- Closes the tail of a robotic mower's floating shell, round the carrying handle and behind the wheels.
- Datum: ground under the rear axle; x forward, y left, z up, mm.
- Shell: seam at z 201 in the middle, falling to 176 at y ±99 and 157 at y ±200. Tabs for 4.2 mm screws at (−121, ±62, 192) and (−99, ±156, 152), reached from inside.
- Handle: bar between y ±75, top at z 66, x −62 to −76. A hand must get in from behind.
- Chassis cover: reaches x −118.5 within y ±21; the panel passes it as the shell is lowered.
- Wheels: 186 mm across, y ±137 to ±171. The shell can move 5 mm forward.
- A 94 x 43 mm warning label.
- Knocks of about 50 N in reverse; sun, rain; no painting.
- 20,000 a year.

Nearly every feature here faces backward: the hand opening, the label recess and two side pockets. The mould therefore opens along the mower, and all of them come out without slides. ASA is coloured through and keeps its colour in the sun, so no paint is needed. The wall is 3.5 mm.

The hand opening flares toward the rear. At its narrow end it reaches up to z 106, which leaves 40 mm above the handle's bar for fingers. Its front edge stops at x −119.5, 1 mm behind the cover, so the shell can be lowered past it.

Rounded corners wrap behind the wheels. Their inner face stands about 19 mm from the tyre studs, or 14 mm with the shell pushed fully forward.

The label's seat curves in one direction only, at 900 mm radius, so a flat label lies on it without creases. Four bosses take the screws from inside, and none show.

The part in CadQuery (millimetres):

```python
"""Rear panel."""

import math
import cadquery as cq

WALL = 3.5  # wall of the large mouldings
RIB_DRAFT = 0.55  # degrees, on ribs, bosses and bores
BIG = (4.2, 3.5, 4.7, 8.6)

XY = cq.Plane.XY()
SIDE = cq.Plane((0, 0, 0), (1, 0, 0), (0, -1, 0))  # outlines in (x, z), extruded along -y
FRONT = cq.Plane((0, 0, 0), (0, 1, 0), (1, 0, 0))  # outlines in (y, z), extruded along x


def lean(height, draft):
    return abs(height) * math.tan(math.radians(draft))


def both(half):
    """A list of (x, y, ...) and its mirror image in y, as one loop."""
    return [*half, *((p[0], -p[1], *p[2:]) for p in reversed(half) if p[1])]


def across(half):
    """A list of (y, z, ...) and its mirror image in y, as one loop."""
    return [*half, *((-p[0], *p[1:]) for p in reversed(half) if p[0])]


def rect(x0, x1, y0, y1, r=0):
    return [(x0, y0, r), (x1, y0, r), (x1, y1, r), (x0, y1, r)]


def outline(corners, z=0, inset=0, at=XY):
    """A closed wire through corners (x, y, radius), drawn in by inset."""
    pts = [cq.Vector(c[0], c[1], z) for c in corners]
    hand = math.copysign(1, sum(a.cross(b).z for a, b in zip(pts, pts[1:] + pts[:1])))
    runs = []
    for k, (p, corner) in enumerate(zip(pts, corners)):
        a, b = (p - pts[k - 1]).normalized(), (pts[(k + 1) % len(pts)] - p).normalized()
        p = p + cq.Vector(0, 0, hand).cross(a + b) * (inset / (1 + a.dot(b)))
        if len(corner) < 3 or not corner[2]:
            runs.append([p])
            continue
        r = max(corner[2] - inset * math.copysign(1, a.cross(b).z * hand), 0.3)
        half = math.acos(a.dot(b)) / 2
        runs.append([
            p - a * (r * math.tan(half)),
            p + (b - a).normalized() * (r / math.cos(half) - r),
            p + b * (r * math.tan(half)),
        ])
    edges = []
    for run, following in zip(runs, runs[1:] + runs[:1]):
        if len(run) == 3:
            edges.append(cq.Edge.makeThreePointArc(*run))
        edges.append(cq.Edge.makeLine(run[-1], following[0]))
    return cq.Wire.assembleEdges(edges).moved(cq.Location(at))


def tiers(corners, levels, at=XY):
    """The outline lofted through levels (z, inset)."""
    return cq.Solid.makeLoft([outline(corners, z, inset, at) for z, inset in levels], True)


def pad(corners, z0, z1, at=XY):
    """The outline at z0, extruded to z1."""
    return tiers(corners, [(z0, 0), (z1, 0)], at)


def peg(centre, d, z0, z1, draft=RIB_DRAFT, at=XY):
    """A round boss or core pin, d across at z0 and narrowing to z1."""
    pin = (
        cq.Workplane("XZ")
        .polyline([(0, z0), (d / 2, z0), (d / 2 - lean(z1 - z0, draft), z1), (0, z1)])
        .close()
        .revolve(360, (0, 0, 0), (0, 1, 0))
    )
    return pin.val().moved(cq.Location(at) * cq.Location(cq.Vector(centre[0], centre[1], 0)))


def other_side(shape):
    return shape.mirror("XZ")


def pair(*shapes):
    return [s for shape in shapes for s in (shape, other_side(shape))]


def spans(points):
    """A cubic spline drawn by its control points, as a row of Bezier arcs."""
    legs, handles = list(zip(points[1:-2], points[2:-1])), []
    for k, (a, b) in enumerate(legs):
        before, after = int(k > 0), int(k < len(legs) - 1)
        step = (b - a) / (1 + before + after)
        handles.append((a + step * before, b - step * after))
    knots = [points[0], *((p[1] + q[0]) / 2 for p, q in zip(handles, handles[1:])), points[-1]]
    return [(start, *middle, end) for start, middle, end in zip(knots, handles, knots[1:])]


def ring(arcs):
    """The edges along Bezier arcs round the left half, and on round the right half."""
    right = [[cq.Vector(p.x, -p.y, p.z) for p in reversed(arc)] for arc in reversed(arcs)]
    return [cq.Edge.makeBezier(list(arc)) for arc in [*arcs, *right]]


def blend(first, corner, last, steps=8):
    """The faces that round a corner, from the first rail to the last."""
    rows = []
    for i in range(steps + 1):
        v = i / steps
        arcs = [
            [a * (1 - v) ** 2 + c * (2 * v * (1 - v)) + b * v ** 2 for a, c, b in zip(*rails)]
            for rails in zip(first, corner, last)
        ]
        rows.append(cq.Wire.assembleEdges(ring(arcs)))
    return [f.copy() for f in cq.Solid.makeLoft(rows).Faces() if f.geomType() == "BSPLINE"]


def strakes(sections):
    """The faces over a row of sections, each a list of (point, blend): flat between the corners, blended round them."""
    rails = []
    for section in sections:
        rail = [section[0][0]]
        for (before, reach_before), (corner, reach), (after, reach_after) in zip(section, section[1:], section[2:]):
            if reach:
                reach = min(reach, *(
                    0.92 * (p - corner).Length * reach / (reach + other)
                    for p, other in ((before, reach_before), (after, reach_after))
                ))
                a, b = (corner + (p - corner).normalized() * reach for p in (before, after))
                rail += [a, corner, b]
            else:
                rail.append(corner)
        rails.append(rail + [section[-1][0]])
    rows = [spans(points) for points in zip(*rails)]
    faces = []
    k = 0
    for _, reach in sections[0][1:]:
        faces += [cq.Face.makeRuledSurface(a, b) for a, b in zip(ring(rows[k]), ring(rows[k + 1]))]
        if reach:
            faces += blend(*rows[k + 1:k + 4])
        k += 3 if reach else 1
    return faces


def sewn(faces):
    """The solid inside these faces, with flat ends at the bottom and top."""
    skin = cq.Shell.makeShell(faces)
    rims = cq.Workplane(obj=skin).edges("<Z or >Z").vals()
    ends = [cq.Face.makeFromWires(w) for w in cq.Wire.combine(rims, 1e-4)]
    return cq.Solid.makeSolid(cq.Shell.makeShell([*faces, *ends]))


def ring_body(sections):
    """A body from sections that stand round its left half, from the tail to the nose."""
    ends = [
        [(cq.Vector(p.x, q.y / 3, p.z), r) for (p, r), (q, _) in zip(end, near)]
        for end, near in ((sections[0], sections[1]), (sections[-1], sections[-2]))
    ]
    return sewn(strakes([sections[0], ends[0], *sections[1:-1], ends[1], sections[-1]]))


def inside(sections, wall):
    """The same sections one wall further in."""
    result = []
    for k, section in enumerate(sections):
        row = []
        for j, (p, reach) in enumerate(section):
            if k in (0, len(sections) - 1):
                along = cq.Vector(0, -1 if k else 1, 0)
            else:
                along = (sections[k + 1][j][0] - p).normalized() + (p - sections[k - 1][j][0]).normalized()
            legs = [section[i + 1][0] - section[i][0] for i in (max(j - 1, 0), min(j, len(section) - 2))]
            a, b = (along.cross(leg).normalized() for leg in legs)
            row.append((p + (a + b) * (wall / (1 + a.dot(b))), reach))
        result.append(row)
    return result


SEAM = [(0, 201, 900), (88, 197, 9), (99, 176, 3), (135, 173, 100), (170, 167, 60), (200, 157, 0)]  # (y, z, radius) where the rear panel meets the shell
SEAM_X = -70  # the seam runs out into the wheel arch here
PANEL_SCREWS = [(-121, 62, 192), (-99, 156, 152)]  # front end of each boss on the rear panel


def level(p, z):
    return cq.Vector(p.x, p.y, z)


def below_seam(gap):
    """All that lies under the seam between shell and rear panel; it falls toward the wheel arches."""
    return tiers(across([*((y, z + gap, r) for y, z, r in SEAM), (SEAM[-1][0], 20, 0)]), [(-170, -0.6), (SEAM_X + 2, 0.9)], FRONT)


PANEL_Z = 78  # lower edge
PANEL_LEVELS = (60, 128, 168, 215)
PANEL_ROWS = [
    [(-118, 0), (-140, 0), (-148, 0), (-149, 0)],
    [(-118, 45), (-139, 45), (-147, 45), (-148, 45)],
    [(-116, 86), (-135, 86), (-143, 86), (-144, 86)],
    [(-114, 100), (-132, 100), (-140, 100), (-140, 100)],
    [(-104, 130), (-123, 136), (-133, 138), (-132, 138)],
    [(-95, 156), (-108, 166), (-118, 172), (-117, 172)],
    [(-80, 170), (-90, 177), (-95, 186), (-94, 185)],
    [(-60, 175), (-64, 182), (-68, 188), (-68, 188)],
    [(-30, 180), (-30, 186), (-30, 191), (-30, 191)],
    [(-10, 150), (-10, 150), (-10, 150), (-10, 150)],
    [(-5, 0), (-5, 0), (-5, 0), (-5, 0)],
]
WHEEL_GUARD = [(-116, 182, 20), (-40, 185, 0)]  # rounded corner behind each wheel
GUARD_LEVELS = [(62, 0), (100, 0.5), (128, 2), (148, 7), (164, 14)]  # (z, inset): it blends into the panel
PANEL_ARCH = [(-94, 50), (-90, 120, 80), (-78, 151, 20), (SEAM_X - 1, 157), (SEAM_X, 240), (20, 240), (20, 50)]  # (x, z)
LABEL_X, LABEL_CROWN = -136, 900  # floor of the recess for the warning label, and its radius in plan
LABEL_RECESS = [(82, 96, 3), (62, 178, 9)]  # (y, z)
GRIP_MOUTH, GRIP_THROAT = [(132, 60, 0), (76, 131, 14)], [(63, 60, 0), (61, 104, 13)]  # (y, z) of the opening over the handle, behind the panel and where it opens
GRIP_X = -119.5  # the opening's edge passes behind the cover as the shell is lowered
POCKET_RIM = [(101, 172, 2), (142, 159, 4), (147, 121, 4), (112, 91, 2)]  # (y, z)
POCKET_FLOOR = [(104, 168, 2), (130, 158, 3), (133, 127, 3), (114, 103, 2)]


def panel_sections():
    return [
        [(cq.Vector(*p, z), 18 if 0 < j < 3 else 0) for j, (p, z) in enumerate(zip(row, PANEL_LEVELS))]
        for row in PANEL_ROWS
    ]


def panel_body(wall):
    """The panel's full shape, or with a wall the room inside it."""
    sections = panel_sections()
    if wall:
        sections = [
            [(level(p, z), r) for (p, r), z in zip(s, (55, s[1][0].z, s[2][0].z, 220))]
            for s in inside(sections, wall)
        ]
    guard = cq.Solid.makeLoft([
        outline(both(WHEEL_GUARD), z - (0 if inset else wall), wall + inset) for z, inset in GUARD_LEVELS
    ])
    label = tiers(across(LABEL_RECESS), [(-152, -10 - wall * 1.2), (-126 + wall, 7 - wall * 0.55)], FRONT).cut(
        peg((LABEL_X + LABEL_CROWN, 0), 2 * (LABEL_CROWN - wall), 80, 210, 0)
    )
    grip = cq.Solid.makeLoft([
        outline(across(GRIP_MOUTH), -143, -wall * 1.35, FRONT),
        outline(across(GRIP_THROAT), GRIP_X + 2 + wall, -wall * 0.45, FRONT),
    ], True)
    pocket = cq.Solid.makeLoft([
        pocket_wire(POCKET_RIM, -141, 0.27, -wall * 1.2),
        pocket_wire(POCKET_FLOOR, -134 + wall, 0.52, -wall * 0.7),
    ], True)
    return (
        cq.Workplane(obj=ring_body(sections))
        .union(cq.Workplane(obj=guard))
        .cut(cq.Workplane(obj=label))
        .cut(cq.Workplane(obj=grip))
        .cut(cq.Workplane(obj=pocket))
        .cut(cq.Workplane(obj=other_side(pocket)))
    )


def pocket_wire(corners, x, sweep, inset):
    """The outline of a side pocket on a plane that follows the panel's lean and sweeps forward with y."""
    plane = cq.Plane((x, 104, 168), (sweep, 1, 0), (1, -sweep, 0.2))
    spots = [plane.toLocalCoords(cq.Vector(x + sweep * (y - 104) - 0.2 * (z - 168), y, z)) for y, z, _ in corners]
    return outline([(p.x, p.y, c[2]) for p, c in zip(spots, corners)], 0, inset, plane)


def rear_panel_core():
    # all round the panel's edge
    trim = pad(rect(-240, 240, 20, 260), -170, 30, FRONT).cut(
        below_seam(-0.3).intersect(tiers(rect(-230, 230, PANEL_Z, 250), [(-175, -1), (-60, 0.5)], FRONT))
    )
    core = (
        panel_body(WALL)
        .union(cq.Workplane(obj=trim))
        .union(cq.Workplane(obj=pad(PANEL_ARCH, -230, 230, SIDE)))
        .union(cq.Workplane(obj=pad(across([(68, 50), (68, 114)]), GRIP_X, -60, FRONT)))
    )
    for x, y, z in PANEL_SCREWS:
        boss = peg((y, z), BIG[3], x - 0.1, -150, -RIB_DRAFT, FRONT).cut(peg((y, z), BIG[1], x + 1, -151, at=FRONT))
        for side in pair(boss):
            core = core.cut(cq.Workplane(obj=side))
    return core


result = panel_body(0).cut(rear_panel_core())
```
